A desktop scanner's bay needs a wall along one side, to screen the part from room light and keep hands out of a swinging arm. Measure x forwards from the bay's rear wall and h up from the floor. The floor plate is 9.53 mm thick, reaches x 211, with its top 1.2 mm lower from x 202 on, and has M4 threads in its edge at x 20, 100 and 180, h −4.8. A standing plate, x −0.9 to −8.9 and 205 mm high, has M4 threads in its edge at x −4.9, h 60 and 160. A rear cover starts at x −11.05 and its roof ends at h 206.5. The bench lies at h −14.5. The arm passes 6.7 mm from the wall's inner face, and people will lean on the free front corner. Matting powder gets wiped off it, and stray reflections are unwelcome. 300 a year.

The wall is held along its bottom and back only, so the upper front corner is free and stiffness sets the thickness. I use 3.04 mm aluminium 5052 sheet: twice the thickness of common 1.52 mm cover sheet, so eight times as stiff in bending.

Laser cutting gives the whole outline and the five 4.5 mm holes, with no tooling. The plate runs from x −10.85, 0.2 mm short of the rear cover, to x 211, flush with the floor plate. It ends at h 206.5, level with the cover's roof. Below, it goes 2 mm past the floor plate, which hides that edge and still clears the bench by 3 mm.

The front corners are rounded, 3 mm above and 2 mm below, and the edges on both faces are broken by 0.3 mm, because hands meet them. A vee 0.6 mm deep, milled after the laser cutting, runs up the inner face at x 202 and carries on the line of the floor's step. Matt paint keeps reflections down.

The model, in FreeCAD:

```python
"""Side wall, lying flat: x is the brief's x, y is its h, and z runs from the outer face (z = 0) to the inner one."""

import FreeCAD as App
import Part
from FreeCAD import Vector

CLEARANCE = {2: 2.4, 2.5: 2.9, 3: 3.4, 4: 4.5, 5: 5.5}  # ISO 273 medium
EDGE_BREAK = 0.3
THIN = 0.91
SHEET = 1.52
BASE_T = 9.53
BAY_FRONT = 202
WALL_H = 205  # the walls end below the optical head
SIDE_T = 3.04
CHASSIS_T = 7.94
CHASSIS_BACK = -THIN - CHASSIS_T
CHASSIS_MID = CHASSIS_BACK + CHASSIS_T / 2
BASE_CORNER = 3
SILL_W = 9
WALL_SEAM = 0.6  # the depth of the vee between the side wall and its front strip
SIDE_SCREWS_LOW = [20, 100, 180]  # along x
SIDE_SCREWS_HIGH = [60, 160]  # above the floor

SIDE_WALL_SCREWS = [(x, -BASE_T / 2) for x in SIDE_SCREWS_LOW] + [(CHASSIS_MID, h) for h in SIDE_SCREWS_HIGH]

back, front, low, top = CHASSIS_BACK - 2, BAY_FRONT + SILL_W, -BASE_T - 2, WALL_H + SHEET

# the front strip is in one piece with it
wall = Part.makeBox(front - back, top - low, SIDE_T, Vector(back, low, 0))
for y, radius in ((low, 2), (top, BASE_CORNER)):
    corner = Vector(front, y, SIDE_T / 2)
    wall = wall.makeFillet(radius, [e for e in wall.Edges if e.CenterOfMass.distanceToPoint(corner) < 0.01])
wall = wall.makeChamfer(EDGE_BREAK, [e for e in wall.Edges if e.BoundBox.ZLength < SIDE_T / 2])

seam = Part.Face(Part.makePolygon([
    Vector(BAY_FRONT - WALL_SEAM, low - 1, SIDE_T),
    Vector(BAY_FRONT, low - 1, SIDE_T - WALL_SEAM),
    Vector(BAY_FRONT + WALL_SEAM, low - 1, SIDE_T),
    Vector(BAY_FRONT - WALL_SEAM, low - 1, SIDE_T),
]))
wall = wall.cut(seam.extrude(Vector(0, top - low + 2, 0)))

for x, y in SIDE_WALL_SCREWS:
    wall = wall.cut(Part.makeCylinder(CLEARANCE[4] / 2, SIDE_T + 2, Vector(x, y, -1)))

result = wall
Part.show(result)
```
